- Two upright posts, 11.95 mm in diameter, guide the height-adjustable head of a bench instrument. This part holds their feet.
- It lies under a 2 mm steel tray. Datum: the tray's underside, midway between the posts; x forward, y across.
- Posts at x 0, y ±72. They hang on clips on top of the tray and reach 10 mm below the datum. They must be locked from the front, where a key can get in.
- M4 screws come down through the tray at x ±20, y ±92, and reach 8 mm in.
- Two M4 screws go up from below into a gear bracket on the tray, at x -10, y -18 and 36. Their heads are 4 mm high.
- Room: rails at y ±100; the bench is 19 mm below.
- Load: 29.7 N·m tipping forward, on one post at worst.
- Quantity: 1,000 a year.

The tray's 2 mm sheet can place a post but can't hold it upright, so the posts need depth. A 10 mm flat bar of 6061-T6 gives it and leaves 9 mm above the bench, of which the bracket's screw heads take 4. With 29.7 N·m on one post, the pressure at the edge of its hole is 6 x 29,700/(12 x 10²) = 149 MPa, taking the bore as plain. The alloy yields at about 276 MPa.

I saw the bar 50 by 196 mm, which leaves 2 mm to each rail. Both post holes are reamed to 12 mm in one jig, so that the posts stand parallel, with a 0.4 mm lead-in at the top. An M6 thread runs in from the front face to each hole at mid-thickness, and a set screw there takes up the post's 0.05 mm play.

The tray's screws have M4 threads right through the bar; the bracket's screws pass through 4.5 mm holes.

CAD program (CadQuery, mm):

```python
"""Lift bed."""

import cadquery as cq

SIDES = (1, -1)
CLEAR = {3: 3.4, 4: 4.5}  # clearance holes
LEAD_IN = 0.4
LIFT_X = 25.5
POST_X = 35.5
POST_Y = 72
POST_D = 12
POST_SCREW = 6
BED_W, BED_T, BED_HALF, BED_SCREW_GRID = 50, 10, 98, (40, 184)
ARCH_SCREW_YS = (-18, 36)

POST_FEET = [(0, s * POST_Y) for s in SIDES]
ARCH_FEET = [(LIFT_X - POST_X, y) for y in ARCH_SCREW_YS]

bed = (
    cq.Workplane("XY")
    .rect(BED_W, 2 * BED_HALF)
    .extrude(-BED_T)
    .faces(">Z")
    .workplane(origin=(0, 0, 0))
    .pushPoints(POST_FEET)
    .cskHole(POST_D, POST_D + 2 * LEAD_IN, 90)
    .faces(">X")
    .workplane(origin=(0, 0, -BED_T / 2))
    .pushPoints([(y, 0) for _, y in POST_FEET])
    .hole(POST_SCREW, BED_W / 2)
    .faces(">Z")
    .workplane(origin=(0, 0, 0))
    .pushPoints(ARCH_FEET)
    .hole(CLEAR[4])
    .faces(">Z")
    .workplane(origin=(0, 0, 0))
    .rarray(*BED_SCREW_GRID, 2, 2)
    .hole(4)
)

result = bed
```
